A floor robot's sprung bumper needs a guide under its right flank that carries it and limits its travel. Datum: the robot's vertical axis and the floor; x to the left, y to the rear, front at 270 degrees.

- The bumper's lower edge is 24.8 mm high, outside radius 175. It offers two holes for 2 mm countersunk screws, at radius 170.4, at 184 and 207 degrees.
- A fixed peg, 4.5 mm in diameter, stands at (-160, -3) between two fixed faces at heights 23.0 and 25.0. The guide slides between these faces.
- The bumper must be able to go 4 mm straight back, or 2 mm back and 2 mm to either side, and no further.
- An opening for a swinging arm begins at about 215 degrees; the body's rear wall begins near 180 degrees.
- A collision puts up to 45 N on the peg.
- Yearly need: 200,000.

Two fixed faces 2.0 mm apart set the thickness: 1.6 mm leaves 0.2 mm of play on each side. The part is a flat arc from 180.6 to 213.6 degrees, moulded in ABS.

A tongue reaches inward to x = -152.5 and carries the slot for the peg. The permitted travel is a diamond, so the slot is a square with rounded corners, turned by 45 degrees and centred 2 mm ahead of the peg. It has 0.3 mm of play on the peg's diameter. Its slanted flanks turn a side hit into equal movement back and across.

About 3 mm of material remains round the slot toward the tongue's edges. The peg is round and the slot's flanks are flat, so at 45 N it bears on a strip about 0.5 mm wide and 1.6 mm long. With peg and guide both in plastic of 2300 MPa modulus, that is 57 MPa on average and 72 MPa at the peak. ABS that yields at 40 MPa begins to keep a mark in such a contact at about 1.8 x 40 = 72 MPa, so there is no reserve: a hard hit on a flank may leave a shallow dent. In the rounded corners, where the travel ends, the peak is about 18 MPa.

The screw heads are sunk into the underside. The outer edge is bevelled underneath.

The model, in OpenSCAD:

```openscad
// Short strip.

$fn = 96;

RADIUS = 175;
BUMPER_Z = 24.8;
STRIP_Z = 23.2;
STRIP_IN = 167;
STROKE = 4;
STRIP_SCREW_R = 170.4;
STRIP_SCREWS = [244.6, 298, 326, 356, 184, 207];
SLIDE_PEG = [160, -3];
PEG_D = 4.5;
SLANT = STROKE * sin(45);  // the bumper gives along both diagonals

a0 = 180.6;
a1 = 213.6;
side = -1;

x = side * SLIDE_PEG[0];
y = SLIDE_PEG[1];

// A seat for a flat head of 2 d, from the face at z = 0 upward.
module countersink(d) {
    mouth = d + 0.05;
    bore = d / 2 + 0.1;
    rotate_extrude()
        polygon([[0, -1], [mouth, -1], [mouth, 0], [bore, mouth - bore], [bore, d + 0.5], [0, d + 0.5]]);
}

// What a round boss on the bumper covers as it gives; way -1: a fixed peg, seen from the bumper.
module bumper_play(d, way = 1) {
    translate([0, way * STROKE / 2])
        rotate(45)
            offset(r = d / 2)
                square(SLANT, center = true);
}

module arc_strip() {
    rotate(a0)
        rotate_extrude(angle = a1 - a0, $fn = 720)
            polygon([
                [STRIP_IN, STRIP_Z],
                [RADIUS - 2, STRIP_Z],
                [RADIUS - 0.3, BUMPER_Z - 0.7],
                [RADIUS - 0.3, BUMPER_Z],
                [STRIP_IN, BUMPER_Z]
            ]);
}

module peg_pad(r = 2) {
    inner = x - side * (7.5 + -r);
    outer = side * 168;
    translate([0, 0, STRIP_Z])
        linear_extrude(BUMPER_Z - STRIP_Z)
            hull() {
                for (v = [y - 9.5 + r, y + 5.5 - r])
                    translate([inner, v])
                        circle(r);
                translate([min(inner, outer), y - 9.5])
                    square([abs(outer - inner), 15]);
            }
}

difference() {
    union() {
        arc_strip();
        peg_pad();
    }

    translate([x, y, STRIP_Z - 1])
        linear_extrude(BUMPER_Z - STRIP_Z + 2)
            bumper_play(PEG_D + 0.3, -1);

    for (a = STRIP_SCREWS)
        if (a0 < a && a < a1)
            translate([STRIP_SCREW_R * cos(a), STRIP_SCREW_R * sin(a), STRIP_Z])
                countersink(2);
}
```
